The polyurethane tread of a robot's drive wheel needs a core that carries it and bolts to the axle. The tread is moulded on; its outside is 160 mm in diameter, it is 50 mm wide and about 8 mm thick. Take the axle's flange face as datum: the tread's middle lies 18 mm inboard of it. The flange has a 30 mm pilot, 5 mm long, and six M6 threads on a 50 mm circle. Inboard, a fixed hub reaches into the wheel, 64 mm in diameter near the flange and 92 mm at its root. The wheel bears 730 N and passes 40 N m at peak, in both directions, over wet floors. 2,000 a year.

A hub stands where the wheel's middle should be, so the core is a cup: a 7 mm web at the outer side and a rim that reaches back over the hub. The rim is 144 mm outside and 132 inside, which leaves 20 mm all round the hub's widest part.

I turn it from 6061 aluminium. Rim, web and 30 mm bore come from one chucking, so the tread runs true to the axle. A 3 mm chamfer fills the corner where web meets rim.

Glue alone is a risk on wet floors, so the tread also locks in by shape. Two grooves, 4 mm wide and 2 mm deep, keep it from creeping sideways and leave 4 mm of rim. Twelve blind holes, 6 mm in diameter and 3 deep, fill with tread material and carry the torque: 40 N m at 72 mm is 556 N, or 1.6 MPa over twelve pegs. The rim is blasted and primed, the rest painted, save the 30 mm bore and both faces of the web out to 70 mm across. Those are masked: paint would close the bore on its pilot, and would settle between web and flange and under the screw heads until the screws slacken.

The part in FreeCAD (millimetres):

```python
"""Wheel core. z runs outboard along the axle; the axle's flange face lies at z = 57."""

import math
import FreeCAD as App
import Part
from FreeCAD import Vector

CLEAR = {2.5: 2.9, 3: 3.4, 4: 4.5, 5: 5.5, 6: 6.6, 8: 9, 10: 11}
LEAD_IN = 0.5
WHEEL_D, WHEEL_WIDTH, TREAD = 160, 50, 8
WEB_Z, WEB_T, WHEEL_CIRCLE, WHEEL_PILOT = 57, 7, 50, 30
WHEEL_OUT = WEB_Z + WEB_T
WHEEL_IN = WHEEL_OUT - WHEEL_WIDTH
CORE_D = WHEEL_D - 2 * TREAD
TREAD_RIB, TREAD_RIB_PITCH, TREAD_PEG, TREAD_PEGS = (2, 4), 28, (6, 3), 12  # the ribs keep the tread on its core, the pegs carry the torque


def sin(degrees):
    return math.sin(math.radians(degrees))


def cos(degrees):
    return math.cos(math.radians(degrees))


def circle(d, count, start=0, about=(0, 0)):
    """Places on a bolt circle."""
    return [(about[0] + d / 2 * cos(start + 360 * k / count), about[1] + d / 2 * sin(start + 360 * k / count)) for k in range(count)]


def corners(steps):
    """A turned outline (diameter, z, and a chamfer if it has one) as points (radius, 0, z)."""
    points, plain = [], [Vector(step[0] / 2, 0, step[1]) for step in steps]
    for k, step in enumerate(steps):
        ways = [(plain[(k + turn) % len(steps)] - plain[k]).normalize() * step[2] for turn in (-1, 1)] if len(step) > 2 else [Vector()]
        points += [plain[k] + way for way in ways]
    return points


def turned(steps):
    """The half section of a turned piece."""
    points = corners(steps)
    return Part.Face(Part.makePolygon(points + points[:1]))


WHEEL_MIDDLE = (WHEEL_IN + WHEEL_OUT) / 2
RIM_LINE = [(CORE_D - 2 * deep * TREAD_RIB[0], WHEEL_MIDDLE + (s * TREAD_RIB_PITCH + side * TREAD_RIB[1]) / 2) for s in (-1, 1) for deep, side in ((0, -1), (1, -1), (1, 1), (0, 1))]
WHEEL_CORE = [(WHEEL_PILOT, WEB_Z, LEAD_IN), (CORE_D - 12, WEB_Z, 3), (CORE_D - 12, WHEEL_IN, LEAD_IN), (CORE_D, WHEEL_IN), *RIM_LINE, (CORE_D, WHEEL_OUT), (WHEEL_PILOT, WHEEL_OUT, LEAD_IN)]
# each peg's hole runs from its floor out past the rim
PEGS = [Part.makeCylinder(TREAD_PEG[0] / 2, TREAD_PEG[1] + 1, Vector(x, y, WHEEL_MIDDLE), Vector(x, y, 0)) for x, y in circle(CORE_D - 2 * TREAD_PEG[1], TREAD_PEGS)]

core = turned(WHEEL_CORE).revolve(Vector(0, 0, 0), Vector(0, 0, 1), 360)
holes = [Part.makeCylinder(CLEAR[6] / 2, WEB_T + 2, Vector(x, y, WEB_Z - 1)) for x, y in circle(WHEEL_CIRCLE, 6)]
core = core.cut(holes + PEGS)

result = core
Part.show(result)
```
